This part turns a piston's 9.7 mm stroke into 9.5 mm at each of a gripper's two jaws, with 272 N down, 236 N up, and the same sideways if one finger grips first, up to 160 N of it on the piston's guide. Take its underside as z = 0, resting on the cover plate when open, in a channel 19.05 mm high: the front jaw has a slot with 45° walls on x = z + 5.6 and x = z − 18.8 and its floor at y = −4.54, the rear jaw the same turned half round z. A 5 mm guide pin, with a 0.2 mm flat along it that lets air and grease out of a blind bore, rises 15.65 mm on the axis, and above the channel it passes an 8.2 mm hole with a 7.5 x 1.5 mm O-ring to reach a piston's 8 mm socket, ending at z = 29.8 under an M4 screw. Greased; 600 a year.

The channel leaves 19.05 − 9.7 = 9.35 mm for the ramps, so I make them 9 mm high. Two ramps stand side by side, each 4.2 mm wide and sloping opposite ways, and join where they cross. Each has an opening and a closing face. The flat outer sides are ground to stand 0.04 mm off the slot floors, of which the coats on wedge and jaws take up about half, and stop the part from twisting.

The rod is one piece with the ramps, 7.94 mm across, with a short neck at its root where the grinding wheel runs out. A 5.06 mm bore, 17.5 mm deep, takes the guide pin over the whole stroke. At the neck this leaves a 1.3 mm wall; 160 N on the piston's guide, 16 mm up, bends it with only 70 MPa. But the model leaves the corner at the neck's foot sharp, where a crack can start in hardening or in use: it must be turned with a 0.4 mm radius, for which the neck's 0.7 mm of straight length has room.

It is sawn from 16MnCr5 flat bar, turned, milled, case-hardened short of the thread, ground and nickel-plated with PTFE.

The model, in FreeCAD:

```python
"""Wedge."""

import FreeCAD as App
import Part
from FreeCAD import Vector
from math import radians, tan

INCH = 25.4
HEIGHT = 49.25
STROKE = 0.375 * INCH  # of each jaw
LOST = 0.18  # at each reversal, in the play of the coated jaws and ramps
TRAVEL = STROKE + LOST  # of the piston
CAP_SUNK = 1.75
CAP_T = 4.2
SEAT_ANGLE = 30
ROD, ROD_PLAY = 8, 0.06  # in the piston's socket
ROD_D = ROD - ROD_PLAY
CAP_Z = HEIGHT - CAP_SUNK - CAP_T
PISTON_T = 7.4
BOSS_H = 2.9
SOCKET_Z = 6.5  # from the piston's underside to the rod's end
PISTON_H = PISTON_T + BOSS_H
PISTON_Z = CAP_Z - PISTON_H
RAMP_H, RAMP_W = 9, 4.5
RAMP_OPEN, RAMP_CLOSE = 14.5, -9.7  # where the opening and the closing face meet the top
RAMP_TIP, RAMP_EDGE = 0.8, 0.6  # cut off each sharp corner, and off the edges that face the slot's corners
RAMP_CLEAR = 0.3  # each ramp stands this far off the middle plane
ROOT_R = 0.5  # round the floor of each cut beside the ramps
ROD_LEAD = 0.7
ROD_NECK_D, ROD_NECK_W, ROD_NECK_FLAT = 7.7, 1, 0.7  # run-out for the grinding wheel
WEDGE_L = 2 * (RAMP_H - RAMP_CLOSE - RAMP_TIP)
WEDGE_H = PISTON_Z + SOCKET_Z - TRAVEL
GUIDE_PIN_D = 5
GUIDE_PLAY = 0.06
# Drillings: d, depth, mouth, core, drilled, point
ROD_THREAD = (4, 7.5, 4.6, 3.3, 8.9, 140)
GUIDE_BORE = (GUIDE_PIN_D + GUIDE_PLAY, 17.5, 5.7, 4.9, 18.3, 180)


def profile_face(points, y=0):
    """A flat face through (x, z) corners."""
    corners = [Vector(x, y, z) for x, z in points]
    return Part.Face(Part.makePolygon(corners + corners[:1]))


def turned(*profile):
    """A solid of revolution about z through (radius, z) corners."""
    return profile_face(profile).revolve(Vector(0, 0, 0), Vector(0, 0, 1), 360)


def point_length(d, angle):
    return round(d / 2 / tan(radians(angle / 2)), 3)


def drilled(hole):
    """The metal that a hole takes away, down from the origin."""
    d, depth, mouth, core, bottom, point = hole
    return turned((0, 0), (mouth / 2, 0), (d / 2, (d - mouth) / 2), (d / 2, -depth), (core / 2, -depth),
                  (core / 2, -bottom), (0, -bottom - point_length(core, point)))


def pocket(outline, depth, root=ROOT_R):
    """The metal that a pocket with rounded floor corners takes away, inward from the front."""
    room = profile_face(outline, -RAMP_W).extrude(Vector(0, depth, 0))
    floor = [e for e in room.Edges if e.CenterOfMass.y > depth - RAMP_W - 0.01]
    return room.makeFillet(root, floor)


def ramp_faces(past=2):
    """Both ends of the front ramp as (x, z), clockwise, run on by past."""
    opening, closing = RAMP_OPEN - RAMP_H, RAMP_CLOSE - RAMP_H
    nose, top = RAMP_OPEN - RAMP_TIP, RAMP_H + past
    return ([(nose, top), (nose, nose - opening), (opening - past, -past)],
            [(-WEDGE_L / 2, -past), (-WEDGE_L / 2, -WEDGE_L / 2 - closing), (closing + top, top)])


def make_wedge():
    """Double wedge with its rod"""
    # A ramp is left standing on each side of a flat block; the two are joined where they cross
    wedge = Part.makeBox(WEDGE_L, 2 * RAMP_W, RAMP_H, Vector(-WEDGE_L / 2, -RAMP_W, 0))
    nose, (_, toe, heel) = ramp_faces()
    ends = (nose + [(WEDGE_L, nose[-1][1]), (WEDGE_L, heel[1])],
            [heel, (-WEDGE_L, heel[1]), (-WEDGE_L, toe[1] - WEDGE_L / 2)])
    for outline in ends:
        cut = pocket(outline, RAMP_W + RAMP_CLEAR)
        wedge = wedge.cut([cut, cut.rotated(Vector(0, 0, 0), Vector(0, 0, 1), 180)]).removeSplitter()
    outer = [e for e in wedge.Edges if abs(e.CenterOfMass.y) > RAMP_W - 0.01]
    sloping = [e for e in outer if e.BoundBox.XLength > 0.1 and e.BoundBox.ZLength > 0.1]
    wedge = wedge.makeChamfer(RAMP_EDGE, sloping)

    # Rod, with a neck at its root and a lead-in for its seal
    r, neck = ROD_D / 2, RAMP_H + ROD_NECK_W
    rod = turned((0, RAMP_H), (ROD_NECK_D / 2, RAMP_H), (ROD_NECK_D / 2, RAMP_H + ROD_NECK_FLAT), (r, neck), (r, WEDGE_H - ROD_LEAD),
                 (r - ROD_LEAD * tan(radians(SEAT_ANGLE)), WEDGE_H), (0, WEDGE_H))
    wedge = wedge.fuse(rod).removeSplitter()
    thread = drilled(ROD_THREAD).translated(Vector(0, 0, WEDGE_H))
    bore = drilled(GUIDE_BORE).rotated(Vector(0, 0, 0), Vector(1, 0, 0), 180)
    return wedge.cut([thread, bore]).removeSplitter()


result = make_wedge()
Part.show(result)
```
